- Rear cover of a hollow servo motor. It carries the bearing that fixes the shaft lengthways.
- Datum: rear face of the motor housing, +z away from the motor.
- Housing: 82 outside, 70 bore, four M2.5 threads on a 76 circle at 45°.
- Bearing 30 × 37 × 4, to lie from z = −2 to +2.
- Windings end at z = −2.5, between radii 23.5 and 32.5.
- Brake behind: 71 across, with a spigot of 36.97, 1 long, and three M2.5 screws on a 65 circle at 80°, 200° and 320°. It brakes with 1.4 N m.
- The motor's plug, 8.4 square, passes through at x = 35.4, y = 0.
- Runs at 4,000 rpm in a dry, closed housing. 3,000 needed a year.

The bearing has to be held both ways without a retaining ring. I turn a 1 mm lip in front of it, from z = −3 to −2, and let the brake's spigot close the seat from behind: the bearing ends at 2, and the spigot fills the last millimetre to the rear face at 3.

That makes the cover only 3 thick over the housing, with a 1.5 mm pilot in the 70 bore to centre it. Its inner boss stops at radius 20.5, 3 mm inside the windings, and the pilot's face stays 1 mm behind them.

A notch 15 wide, open to the rim, lets the motor's plug through. The brake's three M2.5 threads are tapped straight into the cover: 1.4 N m at a radius of 32.5 is 43 N, shared by three screws. Aluminium 6061 turns cleanly to the bearing fit, and the rest is drilling and one milled slot.

The model, in CadQuery:

```python
"""End shield 25. The brief's datum, the rear face of the motor housing, lies at z = 34.5 here (rear_z); +z is the same."""

import cadquery as cq

SLIP = 0.03
BEARING_FIT = 0.01
CLEAR = {2.5: 2.9, 3: 3.4, 4: 4.5, 5: 5.5, 6: 6.6, 8: 9}
SHIELD, THIN, SMALL = 3, 4, 2.5  # THIN: width of shaft bearings and seal
CHAMFER = 0.3

housing, stator = 82, 70
shaft, brake = 30, 71
rear_z = 34.5
brake_z = rear_z + SHIELD
terminal_x = stator / 2 - 4


def shield_profile():
    """The rear bearing locates the shaft: its outer ring is shut in between this lip and the brake's spigot."""
    z, c = rear_z, CHAMFER
    bearing, pilot = (shaft + 7 + BEARING_FIT) / 2, (stator - SLIP) / 2
    return [
        (bearing - 1.5, z - 3),
        (bearing + 2, z - 3),
        (bearing + 2, z - 1.5),
        (pilot - c, z - 1.5),
        (pilot, z - 1.5 + c),
        (pilot, z),
        (housing / 2, z),
        (housing / 2, brake_z - c),
        (housing / 2 - c, brake_z),
        (bearing + c, brake_z),
        (bearing, brake_z - c),
        (bearing, z - THIN / 2),
        (bearing - 1.5, z - THIN / 2),
    ]


NOTCH = 15  # lets the stator's socket through the shield

shield = cq.Workplane("XZ").polyline(shield_profile()).close().revolve(360, (0, 0, 0), (0, 1, 0))

notch = (
    cq.Workplane("XY")
    .box(30, NOTCH, 6, centered=(True, True, False))
    .edges("|Z")
    .fillet(2.5)
    .translate((terminal_x + 14, 0, rear_z - 2))
)

shield_holes = (
    cq.Workplane("XY", origin=(0, 0, rear_z))
    .polarArray((housing + stator) / 4, 45, 360, 4)
    .circle(CLEAR[SMALL] / 2)
    .extrude(SHIELD)
)

brake_holes = (
    cq.Workplane("XY", origin=(0, 0, rear_z - 1.5))
    .polarArray((brake - 6) / 2, 80, 360, 3)
    .circle(SMALL / 2)
    .extrude(SHIELD + 1.5)
)

result = shield.cut(notch).cut(shield_holes).cut(brake_holes)
```
